Ballast for the nose of an unmanned aircraft, please: at least 4 kg, as far forward as it will go. It is the middle one of three plates in a stack.

Datum is the front face of the plate behind, with the centre line and chord plane. The room inside the nose shells and the ledge under their hatch is about 55 up and 86 down at the centre, closing to about 35 up and 50 down at 104 out, past the ledge's end, taken 25 ahead of the datum. At 104 out, a wooden strip inside the leading edge reaches back to about 27 ahead of the datum. Two M8 bolts run through the stack at ±50, 20 down, into threads in the front plate. An air-speed probe, 14 across, runs through on the centre line, 16 down. Its bush enters from behind with a neck 21.8 across and 6 long, and is bonded in.

Launch is at 12 g, in damp air. Quantity: 20 a year.

Room is what limits this weight, so it should be dense and fill the nose. Mild steel is cheap, and a 25 mm plate can be laser-cut to the nose's outline, then drilled and painted.

The outline follows shells and ledge with 1 mm of play, so that the plate goes in without rubbing on them. Past the ledge's ends its top edge keeps to the ledge's curve, which leaves about 4 mm to the shell. It is 208 wide; further out, its front corners would run into the strip in the leading edge. The face is about 24,000 mm², which gives 24,000 × 25 × 0.00000785 = 4.7 kg.

The two bolts pass through plain 9 mm holes. The probe's hole is 22 mm right through: it seats the bush's neck with 0.2 mm for glue, and the probe clears it ahead of the bush. That seat is masked from the paint so that the glue holds on steel.

The model, in CadQuery:

```python
"""Middle trim weight.

x runs across and y up from the chord plane; z runs forward from the middle of the plate, so the brief's datum lies at z = -12.5.
"""

import math
import cadquery as cq

STATION = 100  # the rows below hold one value for each station out from the centre line, and run on straight
LEAD = [-20, 8, 103, 260, 486, 648, 745, 809, 855, 893, 928, 963]
TRAIL = [1842, 1842, 1842, 1842, 1842, 1842, 1840, 1834, 1827, 1820, 1812, 1804]
BELLY = [10.2, 10, 9.4, 8.2, 6.6, 5.3, 4.6, 4.5, 4.5, 4.5, 4.5, 4.5]  # per cent of the chord
ENGINE_BULGE = [64, 58, 22, 0, 0, 0, 0, 0, 0, 0, 0, 0]
CROWN = 10.5  # per cent of the chord
FOIL = {1: (2.05, 0.7, 1.8, 5.4), -1: (1.6, 0.55, 2.6, 3.7)}  # above, below: aft slope, straight from, nose fullness, hollow
TIP_X, TIP_ROUND, TIP_LEAD, TIP_TRAIL = 2083, 150, 120, 90
SINK = 1.5  # the mould line starts past the parting, which gives the rims their draft
BODY_INSIDE = -1
BOND = 0.14
LAND_TOP = BODY_INSIDE - BOND
LAND_INSIDE = LAND_TOP - 3
THICK_PLY = 9
FORMER_Y = 96.5
TRIM_T, TRIM_PLAY, TRIM_BOLTS = 25, 1, (50, -20)
TRIM_WEIGHTS = {"Rear trim weight": 135, "Middle trim weight": 104, "Front trim weight": 59}  # half the width of each plate in the stack, from the back one forward
PROBE_Z = -16
BUSH_NECK = 21.8


def cos(angle):
    return math.cos(math.radians(angle))


def faired(row, x):
    """A fair curve that follows a row of station values, without quite meeting them."""
    k, t = divmod(abs(x) / STATION, 1)
    a, b, c, d = (row[abs(i)] if i < len(row) else row[-1] + (row[-1] - row[-2]) * (i - len(row) + 1) for i in range(int(k) - 1, int(k) + 3))
    return (a * (1 - t) ** 3 + b * (3 * t**3 - 6 * t * t + 4) + c * (-3 * t**3 + 3 * t * t + 3 * t + 1) + d * t**3) / 6


def foil(u, side, full):
    """The aerofoil, of height 1; it sinks away as a tip rounds off."""
    slope, straight, nose, hollow = FOIL[side]
    return full * (slope * (1 - u) - max(1 - u / straight, 0) ** 3 * (slope - nose * u**0.5 + hollow * u)) - (1 - full) * u * (1 - u)


def fullness(span, tip, length):
    return math.sqrt(1 - (max(span - tip + length, 0) / length) ** 2)


def wing_line(x, u, side):
    """The mould line of body and wing at x and at the share u of the chord: (y, height from the chord plane)."""
    full = fullness(abs(x), TIP_X, TIP_ROUND)
    lead, trail = faired(LEAD, x) + TIP_LEAD * (1 - full), faired(TRAIL, x) - TIP_TRAIL * (1 - full)
    depth = (trail - lead) * (CROWN if side > 0 else faired(BELLY, x)) / 100
    return lead + (trail - lead) * u, depth * foil(u, side, full) + (side < 0) * faired(ENGINE_BULGE, x) * u * u - SINK


def share(x, y):
    lead, trail = wing_line(x, 0, 1)[0], wing_line(x, 1, 1)[0]
    return max((y - lead) / (trail - lead), 1e-5)


def height(x, y, side, out):
    """z of the surface that stands out from the mould line, over a point of the plan."""
    u = share(x, y)
    (y, z), (ya, za), (yb, zb) = wing_line(x, u, side), wing_line(x + 1e-3, u, side), wing_line(x, u + 1e-6, side)
    normal = cq.Vector(1, (ya - y) * 1e3, (za - z) * 1e3).cross(cq.Vector(0, (yb - y) * 1e6, (zb - z) * 1e6)).normalized()
    return side * (z + out / normal.z)


def web_edge(y, half, thick, side, out):
    """Points along one edge of an upright plate that fits between the skins, square to the centre line at y."""
    points = []
    for k in range(25):
        s = -half + half * (1 - cos(180 * k / 24))
        points.append((s, side * min(side * height(s, face, side, out - BOND) for face in (y - thick / 2, y + thick / 2))))
    return points


def trim_y(name):
    return FORMER_Y - THICK_PLY / 2 - TRIM_T * (list(TRIM_WEIGHTS).index(name) + 0.5)


name = "Middle trim weight"
half = TRIM_WEIGHTS[name]

low = web_edge(trim_y(name), half, TRIM_T, -1, BODY_INSIDE - TRIM_PLAY)
high = web_edge(trim_y(name), half, TRIM_T, 1, LAND_INSIDE - TRIM_PLAY)

result = (
    cq.Workplane("XY")
    .spline(low)
    .lineTo(*high[-1])
    .spline(high[::-1])
    .close()
    .pushPoints([(hand * TRIM_BOLTS[0], TRIM_BOLTS[1]) for hand in (1, -1)])
    .circle(9 / 2)
    .moveTo(0, PROBE_Z)
    .circle((BUSH_NECK + 0.2) / 2)
    .extrude(TRIM_T / 2, both=True)
)
```
